- Two halves of a pipe clamp hinge on this piece; it ties their pins together and lets the ring fold open.
- Pins: 5.0 mm diameter, 13.5 mm between centres, parallel.
- Each end lies in a slot 3.8 mm wide. The slot's floor is 7 mm from the pin's centre, on the side toward the ring.
- Each half swings about 180° or more around its pin, by hand, with no lubricant.
- Pull between the pins: 1,800 N at the hardest tightening, in line with both.
- Temperature up to 150 °C, in room air; wiped with isopropanol; no rust, no coating that flakes.
- Quantity: 20,000 a year.

A flat tie with two holes is a stamping, and 20,000 a year keeps a progressive die busy enough. I take 304 strip, left bare.

Thickness follows from the pull. With an 11 mm width and 5.2 mm holes the net width is 5.8 mm, so 3 mm strip carries 1,800 / 17.4 = 103 MPa. In 2 mm strip it would be 155 MPa, about the yield of soft 304 at 150 °C. The 3 mm strip also leaves 0.4 mm a side in the slot.

The ends are full rounds of 5.5 mm radius about each pin, so they clear the slot's floor by 1.5 mm as the halves turn. The holes give the pins 0.2 mm of play. A pierced hole is true over only part of its depth, so I pierce small and drill to size; the pin then bears on the whole 3 mm, at 120 MPa.

CAD program (FreeCAD, mm):

```python
"""Link."""

import FreeCAD as App
import Part
from FreeCAD import Vector

EAR_GAP = 3  # between the ears when the halves are seated on the flanges
EAR_W = 10.5
PIVOT_HOLE = 5.2  # turns on the 5 mm pins
LINK_W = 11
LINK_T = 3  # sized for the pull between the pins
LINK_PITCH = EAR_GAP + EAR_W

x = LINK_PITCH / 2
r = LINK_W / 2
z = -LINK_T / 2

# round ends
outline = Part.Wire([
    Part.LineSegment(Vector(-x, -r, z), Vector(x, -r, z)).toShape(),
    Part.Arc(Vector(x, -r, z), Vector(x + r, 0, z), Vector(x, r, z)).toShape(),
    Part.LineSegment(Vector(x, r, z), Vector(-x, r, z)).toShape(),
    Part.Arc(Vector(-x, r, z), Vector(-x - r, 0, z), Vector(-x, -r, z)).toShape(),
])
link = Part.Face(outline).extrude(Vector(0, 0, LINK_T))

for px in (-x, x):
    link = link.cut(Part.makeCylinder(PIVOT_HOLE / 2, LINK_T + 2, Vector(px, 0, z - 1)))

result = link
Part.show(result)
```
